A user's wet or gloved hand turns this piece to lock a connector's lid, with up to 4 N m. It runs on a journal 71.4 mm across, between a wall on the lid (77 mm outside) and a cap 90 mm across that lies 3 mm ahead of the wall. Two helical ramps on the connector's mouth, 79 mm across at their root and 89 mm outside, climb 13 mm a turn; their working faces look away from the lid, 16.8 mm behind the wall at the locked position. Seen from the front, with the hinge at 90 degrees, the gaps between ramps run from 39 to 109 degrees and again opposite. The lid's arm, 23 mm wide and reaching 44.6 mm radius, stands in the first gap. The lock pulls with about 85 N. While the lid is up, a sprung nib on the lid, at -9 degrees and 44.5 mm radius, 3.8 to 6.8 mm behind the wall, should hold the piece unlocked.

Moulded PA6 V0 gives a tough ring that can slide on its ramps, with its grip formed in the same shot.

An inner flange 2.7 mm thick sits in the 3 mm space, leaving 0.3 mm of float, and pushes on the lid's wall. The 90.6 mm bore clears the ramps by 0.8 mm all round.

Two lugs reach in to 40.7 mm radius, so each overlaps its ramp by 3.8 mm and carries about 43 N. The first gap leaves about 34.6 degrees between ramp and arm; lugs of 31 degrees pass with 3.5 degrees to spare. Their faces follow the helix, and bevelled noses lead them on. Unlocking takes 36 degrees, until a lug meets the arm.

A small rib in the bore stands in to 43.3 mm radius, 1.2 mm into the nib's way.

Windows through the flange let the mould reach the lugs, and the cap hides them. Twelve outer ribs, 1.7 mm proud, give grip.

CAD program (CadQuery, mm):

```python
"""Bayonet ring. Origin on the rear face."""

from math import acos, cos, degrees, radians, sin, tan
import cadquery as cq

DRAFT = 0.5
WALL = 3
MOUTH_Z = 65
RAMP_Z = 58.5
RAMP_LEAD = 13
LEAD_IN_ANGLE = 15
LUG_ANGLE, LUG_SPAN, LUG_R = 22, 31, 40.7
LUG_NOSE_SPAN = 5
RING_Z, RING_L, RING_R, RING_FLANGE_R, RING_BORE_R = 55, 24.3, 48.2, 50.5, 45.3
RING_LIP, RING_LIP_R, RING_MOUTH_R, RING_FLANGE_T, RING_TAPER = 3, 49, 46.6, 2.5, 2
RING_FLOAT = 0.3
RIBS, RIB_ANGLE, RIB_R, RIB_H = 12, 24.5, 3.9, 1.7
GASKET_T = 5
DRAW = 1.5
LID_Z = MOUTH_Z + GASKET_T - DRAW
JOURNAL_R = 35.7
THRUST_Z = 75.3
DETENT_ANGLE = -9
CATCH_R, CATCH_PAST = 2, 3.5  # the ring's rib, and the degrees that it stands past the nib when unlocked
CAP_R = 45
CAP_Z = 78.3
ARM_W = 23
UNLOCK = round(degrees(acos(ARM_W / 2 / LUG_R)) - LUG_ANGLE - LUG_SPAN / 2 - 0.1, 1)


def turned(*profile):
    """A profile of (r, z) revolved about Z."""
    return cq.Workplane("XZ").polyline(profile).close().revolve(360, (0, 0), (0, 1))


def cone(r, z0, z1, draft=DRAFT, edge=0):
    """A round of radius r at z0 that narrows toward z1, where its edge may be rounded."""
    body = turned((0, z0), (r, z0), (r - abs(z1 - z0) * tan(radians(draft)), z1), (0, z1))
    return body.edges(">Z" if z1 > z0 else "<Z").fillet(edge) if edge else body


def spin(body, angle):
    """The body turned about Z."""
    return body.rotate((0, 0, 0), (0, 0, 1), angle)


def polar(r, angle):
    return r * cos(radians(angle)), r * sin(radians(angle))


def sector(r0, r1, start, span):
    middle, end = start + span / 2, start + span
    return (
        cq.Workplane("XY")
        .moveTo(*polar(r0, start))
        .lineTo(*polar(r1, start))
        .threePointArc(polar(r1, middle), polar(r1, end))
        .lineTo(*polar(r0, end))
        .threePointArc(polar(r0, middle), polar(r0, start))
        .close()
    )


def helical(r0, r1, start, span, low, high):
    """A flange that climbs with the ramps. Low and high count from their working face, which is z = 0 at LUG_ANGLE."""
    path = cq.Wire.makeHelix(RAMP_LEAD, RAMP_LEAD * span / 360, r1)
    body = (
        cq.Workplane("XZ")
        .polyline([(r0, low), (r1, low), (r1, high), (r0, high)])
        .close()
        .sweep(path, isFrenet=True)
    )
    return spin(body, start).translate((0, 0, RAMP_LEAD * (start - LUG_ANGLE) / 360))


def on_ramp(body, angle, z=0):
    """The body set on the plane of a lead-in that leaves the ramps' working face at this angle."""
    tilted = body.rotate((0, 0, 0), (1, 0, 0), LEAD_IN_ANGLE)
    return spin(tilted, angle).translate((0, 0, z + RAMP_LEAD * (angle - LUG_ANGLE) / 360))


def lug_window():
    """The room through which the mould reaches a lug; the cap covers it."""
    r0, r1, low = LUG_R - 0.5, RING_BORE_R + 0.3, RING_LIP / 2
    start, span = LUG_ANGLE - LUG_SPAN / 2 - 0.8, LUG_SPAN + 1.6
    inset = (RING_L - low) * tan(radians(DRAFT))
    wedge = (
        cq.Workplane("XY")
        .polyline([(0, 0)] + [polar(2 * r1, start + k * span / 2) for k in range(3)])
        .close()
        .extrude(RING_L - low, taper=DRAFT)
        .mirror("XY")
        .translate((0, 0, RING_L))
    )
    return turned((r0, RING_L), (r1, RING_L), (r1 - inset, low), (r0 + inset, low)).intersect(wedge)


thrust, recess, flange = THRUST_Z - RING_Z, CAP_Z - RING_FLOAT - RING_Z, RING_LIP + RING_FLANGE_T
ring = cone(RING_R, flange, RING_L, RING_TAPER, 1)
rib = (
    cone(RIB_R, 0, RING_L - flange, 1, 1)
    .rotate((0, 0, 0), (0, 1, 0), -RING_TAPER)
    .translate((RING_R + RIB_H - RIB_R, 0, flange - 0.5))
)
for i in range(RIBS):
    ring = ring.union(spin(rib, RIB_ANGLE + i * 360 / RIBS))
ring = (
    ring.union(cone(RING_FLANGE_R, RING_LIP, flange, 0, 0.9).edges("<Z").fillet(0.9))
    .union(turned((0, 0), (RING_LIP_R - 0.7, 0), (RING_LIP_R - 0.2, 0.5), (RING_LIP_R, RING_LIP), (0, RING_LIP)))
    .cut(cone(RING_MOUTH_R, 0, RING_LIP, 30))
)
# bore, the flange that pushes the lid, and the cap's recess
ring = (
    ring.cut(cone(RING_BORE_R, 0, thrust, edge=1))
    .cut(cone(JOURNAL_R + 0.3, thrust, recess, 0))
    .cut(cone(CAP_R + 0.3, RING_L, recess))
)
# two lugs that ride up on bevelled noses and lie flat on the ramps, and the rib for the lid's detent
nose = cq.Workplane("XY").box(20, 12, 8, centered=False).translate((30, -12, 0))
lug = (
    sector(LUG_R, RING_MOUTH_R + 0.5, LUG_ANGLE - LUG_SPAN / 2, LUG_SPAN)
    .extrude(flange)
    .cut(on_ramp(nose, LUG_ANGLE - LUG_SPAN / 2 + LUG_NOSE_SPAN, RAMP_Z - RING_Z))
    .cut(
        helical(LUG_R - 1, RING_R, LUG_ANGLE - LUG_SPAN, 2 * LUG_SPAN, 0, WALL)
        .translate((0, 0, RAMP_Z - RING_Z))
    )
)
for angle in (0, 180):
    ring = ring.cut(spin(lug_window(), angle)).union(spin(lug, angle))
catch = cone(CATCH_R, thrust, LID_Z - DRAW - RING_Z).translate((RING_BORE_R, 0, 0))
ring = ring.union(spin(catch, DETENT_ANGLE + CATCH_PAST - UNLOCK))

result = ring
```
